Two hoods on a robotic mower's deck each shelter an ultrasonic sensor that looks forward. This part holds the sensor and closes the hood round it and below it. The datum is on the sensor's axis, 2 behind its front, in mm.

- Sensor: a round can, 16 across and 11 long, from 2 ahead of the datum to 9 behind it. It is glued in, and its lead leaves at the back.
- Hood: an arch, about 49 wide at 13 below the datum and 11.5 high above it. Its upper edge is level with the sensor's face.
- Deck: open under the hood as far as 38 ahead of the datum, where its underside is 18 below the datum.
- Fixing: a boss for a 2.9 mm screw, driven from below, 31 behind the datum, its end 13 below it.
- Nothing may stand in the sensor's forward view.
- The same part should fit left and right.
- Rain, sun and grass clippings. 8,000 a year.

One moulding can be face, floor and bracket at once, so a single screw holds everything. Black ASA stands the sun and stays unobtrusive in the hood's shade. The part is symmetrical, so one mould serves both sides.

The face is a 2.5 mm plate that fills the arch with 0.4 mm of clearance. A collar 20.4 mm across runs through it and holds the can over nearly its whole length. Its bore has a little draft and leaves a thin glue line.

Ahead of the face a tongue about 45 mm wide closes the floor. It runs 41 mm forward and falls by 9 mm. That keeps it out of the sensor's view, lets water run off, and takes its end about 4 mm under the deck's edge.

Behind the face a 24 mm wide tab reaches back under the hood's boss. The screw enters it from below, where it cannot be seen.

CAD program (build123d, mm):

```python
"""Sonar holder. The black face and floor of a sensor hood, about a point on the sensor's axis, 2 mm behind the sensor's front and level with the front of the plate; forward is -y."""

import math
from build123d import *

THIN = 2.5  # small mouldings
DRAFT = 1.5
GLUE_LINE = 0.2
SMALL = dict(d=2.9, head=5.5, high=2.4, pilot=2.3, clear=3.5, boss=6)
HOOD_X = 100
HOOD = [(-394, 26, 265), (-363, 27.5, 265), (-332, 27, 265), (-301, 22.5, 264.5), (-270, 19, 263)]
HOOD_FOOT = 228
SONAR = (HOOD_X, -343, 251)
SONAR_SCREW, SONAR_SEAT, TONGUE_FALL = (HOOD_X, -312), 238, 9.3


def polar(radius, angle, x=0, y=0):
    return (x + radius * math.cos(math.radians(angle)), y + radius * math.sin(math.radians(angle)))


def lean(height, draft=DRAFT):
    return abs(height) * math.tan(math.radians(draft))


def rounded(width, length, radius):
    """A rectangle with round corners, about the origin."""
    if not radius:
        return Wire.make_rect(width, length)
    centres = [(sx * (width / 2 - radius), sy * (length / 2 - radius)) for sx, sy in ((1, 1), (-1, 1), (-1, -1), (1, -1))]
    arcs = [[polar(radius, 90 * k + a, *c) for a in (0, 45, 90)] for k, c in enumerate(centres)]
    return Wire([e for a, b in zip(arcs, arcs[1:] + arcs[:1]) for e in (Edge.make_three_point_arc(*a), Edge.make_line(a[2], b[0]))])


def stack(width, length, radius, levels, at=(0, 0), plane=Plane.XY):
    """A rounded block through levels of (z, how much smaller all round)."""
    rims = [plane.location * Pos(*at, z) * rounded(width - 2 * less, length - 2 * less, radius and max(radius - less, 0.4)) for z, less in levels]
    return Solid.make_loft(rims, ruled=True)


def slab(width, length, radius, z0, z1, draft=DRAFT, at=(0, 0), plane=Plane.XY):
    """A rounded block of the given size at z0 that narrows toward z1; a negative draft widens it."""
    return stack(width, length, radius, [(z0, 0), (z1, math.copysign(lean(z1 - z0, abs(draft)), draft))], at, plane)


def peg(d, z0, z1, draft=0.0, at=(0, 0), plane=Plane.XY):
    """A round post or hole, d across at z0, that narrows toward z1; a negative draft widens it."""
    end = d / 2 - math.copysign(lean(z1 - z0, abs(draft)), draft)
    foot = Plane(plane.from_local_coords((*at, z0)), x_dir=plane.x_dir, z_dir=plane.z_dir * math.copysign(1, z1 - z0))
    return Solid.make_cone(d / 2, end, abs(z1 - z0), foot) if draft else Solid.make_cylinder(d / 2, abs(z1 - z0), foot)


def block(x0, x1, y0, y1, z0, z1):
    return Solid.make_box(abs(x1 - x0), abs(y1 - y0), abs(z1 - z0), Plane((min(x0, x1), min(y0, y1), min(z0, z1))))


def cut(*tools):
    add(list(tools), mode=Mode.SUBTRACT)


def hood_body(side, depth):
    """A sensor hood, or what lies depth under its skin."""
    arches = []
    for y, half, top in HOOD:
        half, top = half - depth, top - depth
        rise = top - HOOD_FOOT
        line = [(side * HOOD_X + half * u, y, HOOD_FOOT + rise * v) for u, v in ((-1.08, 0), (-0.86, 0.5), (-0.5, 0.88), (0, 1), (0.5, 0.88), (0.86, 0.5), (1.08, 0))]
        arches.append(Wire([Edge.make_spline(line, parameters=list(range(7))), Edge.make_line(line[-1], line[0])]))
    return Solid.make_loft(arches)


_, y, z = SONAR
seat = SONAR_SEAT - z
with BuildPart() as holder:
    add((Pos(-HOOD_X, -y, -z) * hood_body(1, THIN + 0.4)) & block(-40, 40, 0, THIN, seat - THIN, 20))
    add(Solid.make_loft([Plane.XZ.location * Pos(0, seat - fall - THIN / 2, ahead) * rounded(wide, THIN, 0) for ahead, fall, wide in ((-1, 0, 46), (41, TONGUE_FALL, 45))]))
    add([peg(20.4, -THIN, 1.5, 2, plane=Plane.XZ), peg(20.4, -1, -9, 1, plane=Plane.XZ), slab(24, THIN, 0.5, -1, y - SONAR_SCREW[1] - 5, 0.5, (0, seat - THIN / 2), Plane.XZ)])
    cut(peg(16 + 2 * GLUE_LINE, 5, -12, 0.52, plane=Plane.XZ), peg(SMALL["clear"], seat - 5, seat + 1, at=(0, SONAR_SCREW[1] - y)))

result = holder.part
```
